This is the fixed half of a drone's rear arm hinge; one part should serve both sides. z runs outward along the hinge, y up, x aft.

Inside: a 4.5 mm pin turns between z = -8.5 and -3.2. An 8.6 mm follower turns with it, seated at z = -8.5. A cup, also 8.6 mm, slides between z = -11.2 and -15.6 and must not turn; it has ears to radius 5.1, 2.6 mm wide below and 1.8 mm above. An end plate closes the inner end at z = -21.3, with screws at y = ±6.8.

Outside: two frame bosses with pilot holes end at x = ±8.4, y = -1, z = -17. The arm's face is at z = -3. Its stop lug, radii 3.9 to 7, reaches in to z = -5.9 on the aft side and at full thrust must be stopped against 1.10 N m: 0.80 from the thrust, and 0.30 from the cup, which a spring presses on the follower's cam. Motor leads lie half a turn under the hinge from z = -3 to -7, outside radius 4.1. 100,000 a year.

Glass-filled nylon, PA6-GF30, makes a stiff housing and a bearing for the greased pin, and takes tapping screws. It is injection moulded; the core forms the inside, and a slide the holes in the lugs.

The drum is 12.4 mm across. Its chamber is 8.66 mm wide where the cup slides, with two grooves for the unequal ears, and opens slightly toward the end plate for assembly.

Outboard the body shrinks to a 7.4 mm nose with a 4.56 mm bore, so the leads have room beneath it. A rib 4.4 mm wide runs along the top, away from the leads, and is the arm's stop. Thrust and the sprung cup press the lug on it with roughly 220 N, 1.10 N m over 5 mm. On about 9.5 mm² that is 23 MPa.

Two lugs 3 mm thick stand on the frame's bosses, well behind the swinging arm. Bosses above and below hold the end plate's screws. The barrel is symmetrical about its upright plane, so one mould serves left and right.

The model, in build123d:

```python
"""Pivot barrel. z along the pivot, outward; y up."""

import math
from build123d import *

DRAFT = 1.0
PILOT_D = 1.35
CLEAR_D = 2.0
BOSS_D = 4.0
JOINT_FACE = -3
CUP_D = 8.6
KEY_PLAY = 0.06
SEAT_DEPTH = 7.3
FOLLOWER_T = 1.2
CAM_LOBE = [(5, 1.1), (9, 0.85), (16, 0)]  # (degrees from its middle, height)
CAM_RAMP = [(-6, 0), (4, 0.63), (22, 1.02)]  # (degrees short of a stop, height); it runs on past the stop by more than all the play
CAM_LIFT = -CAM_RAMP[0][0] * CAM_RAMP[1][1] / (CAM_RAMP[1][0] - CAM_RAMP[0][0])
CUP_Z = FOLLOWER_T + CAM_LOBE[0][1] + CAM_LIFT
CUP_EARS = {0: 2.6, 180: 1.8}
EAR_R = 5.1
PIVOT_CUP, PIVOT_END, PIVOT_D, PIVOT_NOSE_D, JOURNAL_D = -8.5, -21.3, 12.4, 7.4, 4.5  # along the rear pivot
PIVOT_LUG = (8.4, -17)
LUG_T = 3
END_SCREW_Z = 6.8
REAR_STOP_R = 7
SIDES = (1, -1)
ACROSS_Y = Plane((0, 0, 0), (1, 0, 0), (0, -1, 0))  # sketch (x, z), built downward, toward -y


def tan(degrees):
    return math.tan(math.radians(degrees))


def outline(corners, radii):
    """A closed flat wire through the corners, each rounded by its radius."""
    points = [Vector(*c) for c in corners]
    radii = radii if isinstance(radii, list) else [radii] * len(points)
    ways = [((a - p), (b - p)) for a, p, b in zip(points[-1:] + points, points, points[1:] + points[:1])]
    halves = [math.radians(a.get_angle(b)) / 2 for a, b in ways]
    wanted = [r / math.tan(h) for r, h in zip(radii, halves)]
    room = [min(1, 0.98 * b.length / max(t + u, 1e-9)) for (a, b), t, u in zip(ways, wanted, wanted[1:] + wanted[:1])]
    arcs = []
    for k, (p, (a, b), h) in enumerate(zip(points, ways, halves)):
        t, a, b = wanted[k] * min(room[k - 1], room[k]), a.normalized(), b.normalized()
        arcs.append((p + a * t, p + (a + b).normalized() * (t * (1 - math.sin(h)) / math.cos(h)) if t else None, p + b * t))
    edges = []
    for (start, middle, end), following in zip(arcs, arcs[1:] + arcs[:1]):
        if middle is not None:
            edges.append(Edge.make_three_point_arc(start, middle, end))
        edges.append(Edge.make_line(end, following[0]))
    return Wire(edges)


def oblong(width, length, x=0, y=0):
    return [(x + width / 2, y - length / 2), (x + width / 2, y + length / 2), (x - width / 2, y + length / 2), (x - width / 2, y - length / 2)]


def inset(corners, by):
    """The outline with each side moved inward, all by one distance or each by its own."""
    points = [Vector(*c) for c in corners]
    sides = [(b - a).normalized() for a, b in zip(points, points[1:] + points[:1])]
    turn = math.copysign(1, sum(a.cross(b).Z for a, b in zip(points, points[1:] + points[:1])))
    by = by if isinstance(by, list) else [by] * len(points)
    moved = []
    for k, p in enumerate(points):
        a, b = sides[k - 1], sides[k]
        q = p + (b * by[k - 1] - a * by[k]) * (turn / a.cross(b).Z)
        moved.append((q.X, q.Y))
    return moved


def hull(rows, radii, wall=0.0, ruled=False, at=Plane.XY):
    """A solid through rows (height, corners); with a wall, the room inside it, open at both ends."""
    wires = []
    for k, (height, corners) in enumerate(rows):
        own = radii[k] if isinstance(radii, tuple) else radii
        own = own if isinstance(own, list) else [own] * len(corners)
        if wall:
            (h0, before), (h1, after) = rows[max(k - 1, 0)], rows[min(k + 1, len(rows) - 1)]
            steps = []
            for i, corner in enumerate(corners):
                j = (i + 1) % len(corners)
                side = (Vector(*corners[j]) - Vector(*corner)).normalized()
                drift = (Vector(*after[i]) + Vector(*after[j]) - Vector(*before[i]) - Vector(*before[j])) / 2
                steps.append(wall * math.hypot(1, side.cross(drift).Z / (h1 - h0)))
            corners, own = inset(corners, steps), [r and max(r - wall, 0.3) for r in own]
        wires.append(outline([at.from_local_coords((x, y, height)) for x, y in corners], own))
    return Solid.make_loft(wires, ruled)


def prism(corners, radius, start, end, draft=DRAFT, at=Plane.XY):
    """An outline as drawn at start, run to end; a positive draft narrows it on the way."""
    step = abs(end - start) * tan(draft)
    radii = radius if isinstance(radius, list) else [radius] * len(corners)
    return hull([(start, corners), (end, inset(corners, step))], (radii, [r and max(r - step, 0.15) for r in radii]), ruled=True, at=at)


def post(x, y, d, start, end, draft=DRAFT, at=Plane.XY):
    """A round post or hole of diameter d at start, run to end; a positive draft narrows it on the way."""
    place = Plane(at.from_local_coords((x, y, start)), at.x_dir, at.z_dir * math.copysign(1, end - start))
    height = abs(end - start)
    return Solid.make_cone(d / 2, d / 2 - height * tan(draft), height, place) if draft else Solid.make_cylinder(d / 2, height, place)


def cut(solids):
    add(solids, mode=Mode.SUBTRACT)


def cup_ears(start, end, play=0.0, draft=0):
    return [Rot(0, 0, a) * prism(oblong(2 + play, width + play, EAR_R - 1, 0), 0.2, start, end, draft) for a, width in CUP_EARS.items()]


def barrel_rib():
    """Along the top of the pivot's barrel; the arm's lug bears on its side in flight."""
    return prism(oblong(BOSS_D + 0.4, REAR_STOP_R - 2.6, 0, REAR_STOP_R / 2 + 1.5), 0.3, PIVOT_END, JOINT_FACE - 0.1, 0.6)


def barrel_drum():
    return post(0, 0, PIVOT_D, PIVOT_END, PIVOT_CUP + 1.2, 0.6)


aft, along = PIVOT_LUG
seat = PIVOT_CUP - SEAT_DEPTH
with BuildPart() as barrel:
    add([barrel_drum(), post(0, 0, PIVOT_NOSE_D, PIVOT_CUP, JOINT_FACE - 0.08, 0.6), barrel_rib()])
    add(prism(oblong(BOSS_D, 2 * END_SCREW_Z + BOSS_D), 1.9, PIVOT_END, PIVOT_END + 6.8, 0.6))
    add(prism(oblong(2 * aft + 4.4, 4.4, 0, along), 2.1, 1 - LUG_T, 1, 0, ACROSS_Y))
    cut([post(0, 0, CUP_D + KEY_PLAY, PIVOT_CUP, seat, 0), post(0, 0, CUP_D + 0.2, seat, PIVOT_END - 1, -0.6), post(0, 0, JOURNAL_D + KEY_PLAY, PIVOT_CUP - 1, 0, 0)])
    cut([Rot(0, 0, -90) * way for way in cup_ears(PIVOT_CUP - CUP_Z + 0.6, seat, KEY_PLAY) + cup_ears(seat, PIVOT_END - 1, KEY_PLAY, -0.6)])
    cut([post(s * aft, along, CLEAR_D, -3, 3, 0, ACROSS_Y) for s in SIDES] + [post(0, s * END_SCREW_Z, PILOT_D, PIVOT_END, PIVOT_END + 5.4, 0) for s in SIDES])

result = barrel.part
```
